Design the pull handle for a cabinet door in a laundry or pantry. It is mounted upright on the door's outer face, which is the datum.

- The door is 12 mm thick and has two 4.5 mm clearance holes, 128 mm apart.
- Screws 4 mm in diameter and 25 mm long come through from inside, heads flush, and project 13 mm beyond the outer face. They must hold directly in the handle, without nuts.
- At least 15 mm between door and grip for the fingers.
- An outward pull of 100 N at mid-length.
- No more than 35 mm proud of the door.
- No sharp edges; damp hands and household cleaners.
- Two to a cabinet, 60,000 a year.

Sixty thousand a year pays for an injection mould, and ABS is tough enough and takes a screw thread. The handle is 160 mm long, 16 mm wide and 28 mm high, with the bar's underside 17 mm off the door. The mould parts 0.5 mm above that underside, and the outer faces have 1 degree of draft.

A solid bar would sink and cool slowly, so two channels from below leave walls of 2.4 mm, or 3.4 mm beside and above the last 8 mm at each end, where they run into the caps. As a simple beam between the screws it sees 100 x 128/4 = 3,200 N mm, about 24 MPa, against a yield near 40 MPa for ABS. A pull test should confirm it.

The feet are hollow, with walls of about 1.5 to 2.1 mm. Inside each stands an 8 mm boss, tied to the walls by a 1.1 mm rib, with a 3.3 mm hole that the 4 mm screw enters by 13 mm, point included, cutting its own thread. The bosses run up to the 1.8 mm cap and may leave light sink marks there. The outer edges of the bar and caps are rounded. Their lower edges and the mouths of the channels, where the fingers pull, have a radius of 0.5 mm, because square edges there would miss the need for no sharp edges. The parting line lies at the top of that radius, so that it can be drawn.

CAD program (CadQuery, mm):

```python
"""Handle. Stands on z = 0; the mould parts EDGE_R above the underside of the bar."""

import cadquery as cq

HANDLE_L = 160
HANDLE_W = 16
HANDLE_H = 28
HANDLE_PITCH = 128
FOOT_L, CAP_L, BAR_W, BAR_T, FINGER_GAP = 25, 33, 14, 10, 17
HANDLE_WALL, BAR_WALL, BOSS_D, BOSS_HOLE_D, RIB_T, DRAFT = 1.8, 2.4, 8, 3.3, 1.1, 1
EDGE_R = 0.5  # on the lower edges, where the fingers pull

roof = HANDLE_H - HANDLE_WALL
foot_pitch, span = HANDLE_L - FOOT_L, HANDLE_L - 2 * FOOT_L


def rounded_rect(length, width, radius):
    return cq.Sketch().rect(length, width).vertices().fillet(radius)


underside = cq.Workplane("XY", origin=(0, 0, FINGER_GAP))
parting = cq.Workplane("XY", origin=(0, 0, FINGER_GAP + EDGE_R))

bar_profile = (
    cq.Sketch().trapezoid(BAR_W, BAR_T, 90 - DRAFT).vertices(">Y").fillet(2.5)
)
bar = (
    cq.Workplane("YZ", origin=(0, 0, FINGER_GAP + BAR_T / 2))
    .placeSketch(bar_profile)
    .extrude(foot_pitch / 2, both=True)
)
feet = (
    parting.rarray(foot_pitch, 1, 2, 1)
    .placeSketch(rounded_rect(FOOT_L, HANDLE_W, 2))
    .extrude(-FINGER_GAP - EDGE_R, taper=DRAFT)
)
caps = (
    underside.rarray(HANDLE_L - CAP_L, 1, 2, 1)
    .placeSketch(rounded_rect(CAP_L, HANDLE_W, 2))
    .extrude(HANDLE_H - FINGER_GAP, taper=DRAFT)
    .faces(">Z")
    .edges()
    .fillet(1)
)
handle = bar.union(caps)

# two channels under the bar
channels = (
    underside.rarray(1, (BAR_W - BAR_WALL) / 2, 1, 2)
    .placeSketch(rounded_rect(span, (BAR_W - 3 * BAR_WALL) / 2, 1.2))
    .extrude(BAR_T - BAR_WALL, taper=DRAFT)
    .faces(">Z")
    .edges()
    .fillet(0.8)
)
handle = handle.cut(channels)

# round the lower edges and the channel mouths; the feet then fill the radius where they join
handle = handle.faces("<Z").edges().fillet(EDGE_R).union(feet)

# hollow feet, each with a ribbed screw boss
hollows = (
    cq.Workplane("XY")
    .rarray(foot_pitch, 1, 2, 1)
    .placeSketch(
        rounded_rect(FOOT_L - 2 * HANDLE_WALL, HANDLE_W - 2 * HANDLE_WALL, 1.2)
    )
    .extrude(roof, taper=DRAFT)
    .faces(">Z")
    .edges()
    .fillet(0.6)
)
screws = cq.Workplane("XY").rarray(HANDLE_PITCH, 1, 2, 1)
bosses = screws.circle(BOSS_D / 2).extrude(roof, taper=-DRAFT / 2)
ribs = (
    cq.Workplane("XY")
    .rarray(HANDLE_PITCH, 1, 2, 1)
    .rect(RIB_T, HANDLE_W - 1.5 * HANDLE_WALL)
    .extrude(roof, taper=-DRAFT / 2)
)
holes = (
    cq.Workplane("XY")
    .rarray(HANDLE_PITCH, 1, 2, 1)
    .circle(BOSS_HOLE_D / 2)
    .extrude(roof, taper=DRAFT / 2)
)

result = handle.cut(hollows).union(bosses).union(ribs).cut(holes)
```
